- The fixed centre of an outer-rotor motor that drives a drone's propeller directly. It holds stator and bearings. 4,800 a year.
- Datum: the motor's axis; heights are from the arm's axis.
- It stands on a mount at z = 42.5. M5 screws come up through the mount at (±24, ±32), each in a round pilot 8.3 mm across and 1.5 high.
- Stator: bore 88 mm, from z = 55 to 73, glued on.
- Two 15 x 32 x 9 mm bearings, with their lower faces at z = 46 and 67. A wave spring needs 1.5 mm under the upper one.
- The turning bell's hub, 19.4 mm across at its foot, stands on the upper bearing's inner ring at z = 76. Over the tower and the stator's ring the bell begins at z = 80.
- Phase leads rise beside the base, 54 mm from the axis at the nearest.
- Load: 343 N of lift, pulling the shaft upward, and 24 N m of torque. Spray gets in.

Lift pulls the shaft up, so the lower bearing has to carry it. Its seat opens downward and ends in a shoulder at z = 55, against which the outer ring is pulled. That bearing is pressed in. The upper one slides in a seat 0.02 mm over its size and rests on the wave spring, which preloads both and takes up expansion.

The body is a die casting in A380: a bearing tower, with a wall of 3 to 4 mm round the bearings and 6 mm between them, inside a ring that carries the stator, joined by a 3 mm floor and four ribs. Die casting suits these thin walls. Stator seat and bearing seats are turned, since the air gap depends on them. The stator stands on a step at z = 55.

The foot is 100 mm across, which leaves the phase leads 4 mm. Four bosses are tapped M5 from below, 11 mm deep, and recesses round them fit the mount's pilots. On a 40 mm radius 24 N m is only 150 N a pilot. The floor has four 16 mm openings.

CAD program (CadQuery, mm):

```python
"""Motor base."""

import math
import cadquery as cq

MOTOR_FOOT_D = 100
MOTOR_Z = 42.5
STATOR_BORE = 88
STATOR_Z = 55
STATOR_H = 18
BEARING_D = 32
BEARING_W = 9
BEARING_Z = (46, 67)
TOWER_TOP = BEARING_Z[1] + BEARING_W
PRELOAD_GAP, PILOT_D, PILOT_H = 1.5, 8.5, 1.5
MOTOR_SCREWS = [(u, v) for u in (-24, 24) for v in (-32, 32)]  # on an 80 mm circle
TAP_PITCH = {3: 0.5, 4: 0.7, 5: 0.8, 6: 1, 8: 1.25}


def tan(degrees):
    return math.tan(math.radians(degrees))


def round_about(radius, count):
    """Places (x, y) evenly spaced on a circle."""
    angles = [2 * math.pi * k / count for k in range(count)]
    return [(radius * math.cos(a), radius * math.sin(a)) for a in angles]


def boss(d, start, end, at, draft):
    """Round bosses or pockets, d across at start."""
    height = abs(end - start)
    cone = cq.Solid.makeCone(d / 2, d / 2 - height * tan(draft), height, cq.Vector(0, 0, start), cq.Vector(0, 0, end - start))
    return cq.Workplane("XY").pushPoints(at).eachpoint(lambda loc: cone.moved(loc))


def spin(corners):
    """Revolves corners (radius, height) about the z axis."""
    return cq.Workplane("XZ").polyline(corners).close().revolve(360, (0, 0, 0), (0, 1, 0))


def tapped(at, size, depth):
    """Tapped holes going up from z = 0 of their places; depth is that of the thread."""
    lead = TAP_PITCH[size]
    wide = round(size - lead, 1) / 2
    bottom = depth + 2 * lead
    bit = spin([(0, 0), (size / 2, 0), (size / 2, depth), (wide, depth), (wide, bottom), (0, bottom + wide / tan(59))]).val()
    return cq.Workplane("XY").pushPoints(at).eachpoint(lambda loc: bit.moved(loc))


CARRIER_TOP = STATOR_Z + STATOR_H
BASE_OUTSIDE = [(STATOR_BORE / 2 - 0.62, CARRIER_TOP), (STATOR_BORE / 2 - 0.02, CARRIER_TOP - 0.6), (STATOR_BORE / 2 - 0.02, STATOR_Z), (STATOR_BORE / 2 + 2.5, STATOR_Z)]
SEAT_R, SLIDE_R, SPRING_Z = BEARING_D / 2 - 0.01, BEARING_D / 2 + 0.01, BEARING_Z[1] - PRELOAD_GAP
UPPER_SEAT = [(SLIDE_R + 0.5, TOWER_TOP), (SLIDE_R, TOWER_TOP - 0.5), (SLIDE_R, SPRING_Z), (12.5, SPRING_Z)]
LOWER_SEAT = [(SEAT_R + 0.5, MOTOR_Z), (SEAT_R, MOTOR_Z + 0.5), (SEAT_R, BEARING_Z[0] + BEARING_W), (12.5, BEARING_Z[0] + BEARING_W)]


def base_casting():
    r, bore, floor = STATOR_BORE / 2, BEARING_D / 2, MOTOR_Z + 3
    lower, upper = BEARING_Z[0] + BEARING_W, SPRING_Z
    base = spin([
        (bore - 0.3, MOTOR_Z), (MOTOR_FOOT_D / 2, MOTOR_Z), (MOTOR_FOOT_D / 2 - 0.15, MOTOR_Z + 4.5), (r + 2.2, MOTOR_Z + 4.5),
        (r + 2, STATOR_Z + 0.3), (r + 0.7, STATOR_Z + 0.3), (r + 0.3, CARRIER_TOP), (r - 2.6, CARRIER_TOP), (r - 3.4, floor),
        (bore + 3.8, floor), (bore + 3, TOWER_TOP), (bore - 0.3, TOWER_TOP), (bore - 0.6, upper + 0.4), (13.7, upper + 0.4),
        (13.5, (lower + upper) / 2), (13.7, lower - 0.4), (bore - 0.7, lower - 0.4),
    ])
    base = base.edges().filter(lambda e: abs(e.Center().z - floor) < 0.01).fillet(1.5)
    for u, v in MOTOR_SCREWS:
        rib = (
            cq.Workplane("XY", origin=(0, 0, floor))
            .transformed(rotate=(0, 0, math.degrees(math.atan2(v, u))))
            .center((bore + r) / 2, 0)
            .rect(r - bore - 4, 3.6)
            .extrude(CARRIER_TOP - 4 - floor, taper=1.2)
        )
        base = base.union(boss(10, floor, floor + 15, [(u * 0.99, v * 0.99)], 2)).union(rib)
    base = base.cut(boss(16, floor, MOTOR_Z, round_about(29, 4), 3))
    return base.cut(boss(PILOT_D, MOTOR_Z, MOTOR_Z + PILOT_H + 0.3, MOTOR_SCREWS, 10))


result = (
    base_casting()
    .cut(spin([(STATOR_BORE / 2 - 0.62, CARRIER_TOP + 1), *BASE_OUTSIDE, (STATOR_BORE / 2 + 2.5, CARRIER_TOP + 1)]))
    .cut(spin([(12.5, TOWER_TOP), *UPPER_SEAT]))
    .cut(spin([(12.5, MOTOR_Z), *LOWER_SEAT]))
    .cut(tapped([(u, v, MOTOR_Z + PILOT_H + 0.3) for u, v in MOTOR_SCREWS], 5, 11))
)
```
